The tool plate of a guided air cylinder joins three rods. x = 0 is its rear face, positive toward the tool; y from the middle, z from the housing's underside (83 x 36 mm).

- Guide rods: 11.98 mm ends, 11.8 long, at y ±29, z 18.5, with 14 mm shoulders at x = 0. Spacing must hold within 0.02.
- Each is wedged by a 9.9 mm sleeve, 5.5 long, under an M5 x 12 socket screw entering from the plate's end. The screw lies 9.5 mm above the -y rod and 9.5 below the +y rod, and the sleeve presses with 3.7 kN.
- Piston rod: M8 to x = 10.5, at y 0, z 17. A 14 mm washer bears at x = 0; a nut, 14 across flats with a 12 mm sleeve, pulls with 5.4 kN. The rod must find its own centre.
- Tools: M5 at y ±15, z 8 and 28, on 9 mm centring sleeves, with nothing proud; two M5 in the top edge, 18 apart.

Side load 100 N. 1,500 yearly.

Clamp bores of 10 mm run inside a 12 mm plate and leave only 1 mm of metal on each side. With 3.7 kN on each sleeve, that calls for steel. Bright C45 flat is sawn to 81 mm, machined from five sides and zinc plated.

The two 12 mm rod bores are fine-bored in one set-up, so their spacing doesn't bind the guides. The clamp bores cut them at a tangent and are 12 mm deep, which leaves the sleeves 1 mm to draw up.

In the middle, a recess 20.5 mm wide and 4.5 mm deep takes a 14 mm socket and hides the nut. Behind it are a 12.5 mm bore and a 2.5 mm web with an 8.5 mm hole. Both give 0.25 mm of radial room, so the piston rod centres itself. In shear the web has π x 12.5 x 2.5 = 98 mm², or 55 MPa at 5.4 kN; its bending is still to be tested.

The tool holes have 9 mm seats, 2.1 mm deep.

CAD program (build123d, mm):

```python
"""Yoke."""

import math
from build123d import *

PISTON_Z = 17  # the piston rod's axis
GUIDE_Y = 29
GUIDE_Z = 18.5
CORE = {4: 3.3, 5: 4.2, 6: 5.0, 8: 6.8}
DRILL_POINT = 140
LEAD_IN = 0.3
SEAT_D = 9  # H7, for the series' centring sleeves
SEAT_DEPTH = 2.1
SEAT_LEAD = 0.2
HEIGHT = 36
YOKE_W = 81
YOKE_H = 34
YOKE_T = 12
YOKE_CHAMFER = 1.2
YOKE_CORNER_R = 2  # the chamfer runs round the corners of each end
YOKE_EDGE_R = 0.4
TOOL_THREAD = 5
TOOL_Y = 15
TOOL_Z = (8, 28)
TOP_Y = 9
TOP_TAP = 7
TOP_DRILL = 8.5
TOP_LEAD = 0.6
NUT_RECESS_D = 20.5  # takes a 14 mm socket
NUT_RECESS_DEPTH = 4.5
NUT_CLEAR_D = 12.5  # lets the piston rod find its own centre
WEB_T = 2.5  # the washer bears on it
WEB_HOLE_D = 8.5
CLAMP_SCREW = 5
CLAMP_OFFSET = 9.5  # from the guide rod's axis
CLAMP_BORE = 10
CLAMP_BORE_DEPTH = 12  # leaves the sleeve 1 to draw up
CLAMP_TAP = 19.5
CLAMP_DRILL = 20.8
GUIDE_STUB_D = 12
GUIDES = [(-GUIDE_Y, GUIDE_Z), (GUIDE_Y, GUIDE_Z)]
TOOL_HOLES = [(y, z) for y in (-TOOL_Y, TOOL_Y) for z in TOOL_Z]
CLAMPS = [(-1, GUIDE_Z + CLAMP_OFFSET), (1, GUIDE_Z - CLAMP_OFFSET)]  # end of the yoke, z
YOKE_TOP = (HEIGHT + YOKE_H) / 2


def tan(degrees):
    return math.tan(math.radians(degrees))


def point_length(d):
    """Length of a drill's cone."""
    return d / 2 / tan(DRILL_POINT / 2)


def facing(x, way, spots):
    """Planes at the spots (y, z) of a face at x that looks along way * x."""
    return [Plane((x, y, z), x_dir=(0, 1, 0), z_dir=(way, 0, 0)) for y, z in spots]


def half_section(corners):
    """Half section of a round piece about z, from its corners (diameter, z)."""
    with BuildSketch(Plane.XZ) as section:
        with BuildLine():
            Polyline([(d / 2, z) for d, z in corners], close=True)
        make_face()
    return section.sketch


def stepped_hole(*corners):
    """The room of a hole under z = 0, from its corners (diameter, depth)."""
    floor = [(0, corners[-1][1])] if corners[-1][0] else []
    with BuildPart() as room:
        revolve(half_section([(d, -depth) for d, depth in [(0, 0), *corners, *floor]]), Axis.Z)
    return room.part


def mouth(d, at=0, lead=LEAD_IN):
    """Corners of a chamfered mouth."""
    return [(d + 2 * lead, at), (d, at + lead)]


def drilled(d, depth):
    """Corners of a drilled hole's end."""
    return [(d, depth), (0, depth + point_length(d))]


def seat():
    """Corners of a centring seat."""
    return [*mouth(SEAT_D, lead=SEAT_LEAD), (SEAT_D, SEAT_DEPTH)]


def tapped(size, thread, depth, at=0, lead=LEAD_IN):
    """Corners of a blind tapped hole that begins at a depth."""
    return [*mouth(size, at, lead), (size, thread), (CORE[size], thread), *drilled(CORE[size], depth)]


def yoke_ends():
    """What the chamfer mill leaves standing: a block larger than the bar, chamfered all round both ends."""
    over = 1
    with BuildPart() as ends:
        with BuildSketch(Plane.XZ):
            with Locations((YOKE_T / 2, HEIGHT / 2)):
                RectangleRounded(YOKE_T + 2 * over, YOKE_H + 2 * over, YOKE_CORNER_R + over)
        extrude(amount=YOKE_W / 2, both=True)
        chamfer([e for f in ends.faces().filter_by(Axis.Y) for e in f.edges()], YOKE_CHAMFER + over)
    return ends.part


web = YOKE_T - WEB_T
with BuildPart() as yoke:
    with BuildSketch(Plane.XZ):
        with Locations((YOKE_T / 2, HEIGHT / 2)):
            RectangleRounded(YOKE_T, YOKE_H, YOKE_EDGE_R)
    extrude(amount=YOKE_W / 2, both=True)
    add(yoke_ends(), mode=Mode.INTERSECT)
    # Bores for the guide rods, H7, and the recess for the sleeve nut with the web behind it
    with Locations(facing(YOKE_T, 1, GUIDES)):
        add(stepped_hole(*mouth(GUIDE_STUB_D, lead=SEAT_LEAD), (GUIDE_STUB_D, YOKE_T - LEAD_IN), (GUIDE_STUB_D + 2 * LEAD_IN, YOKE_T)), mode=Mode.SUBTRACT)
    with Locations(facing(YOKE_T, 1, [(0, PISTON_Z)])):
        add(stepped_hole(*mouth(NUT_RECESS_D, lead=SEAT_LEAD), (NUT_RECESS_D, NUT_RECESS_DEPTH), *mouth(NUT_CLEAR_D, NUT_RECESS_DEPTH, SEAT_LEAD), (NUT_CLEAR_D, web)), mode=Mode.SUBTRACT)
    with Locations(facing(0, -1, [(0, PISTON_Z)])):
        add(stepped_hole(*mouth(WEB_HOLE_D), (WEB_HOLE_D, WEB_T)), mode=Mode.SUBTRACT)
    # Tool holes in the face and the top edge
    with Locations(facing(YOKE_T, 1, TOOL_HOLES)):
        add(stepped_hole(*seat(), *mouth(TOOL_THREAD, SEAT_DEPTH), (TOOL_THREAD, YOKE_T - LEAD_IN), (TOOL_THREAD + 2 * LEAD_IN, YOKE_T)), mode=Mode.SUBTRACT)
    with Locations([(YOKE_T / 2, y, YOKE_TOP) for y in (-TOP_Y, TOP_Y)]):
        add(stepped_hole(*tapped(TOOL_THREAD, TOP_TAP, TOP_DRILL, lead=TOP_LEAD)), mode=Mode.SUBTRACT)
    # Clamp bores, which cut the rod bores at a tangent
    with Locations([Plane((YOKE_T / 2, end * YOKE_W / 2, z), z_dir=(0, end, 0)) for end, z in CLAMPS]):
        add(stepped_hole(*mouth(CLAMP_BORE), (CLAMP_BORE, CLAMP_BORE_DEPTH), *tapped(CLAMP_SCREW, CLAMP_TAP, CLAMP_DRILL, CLAMP_BORE_DEPTH)), mode=Mode.SUBTRACT)

result = yoke.part
```
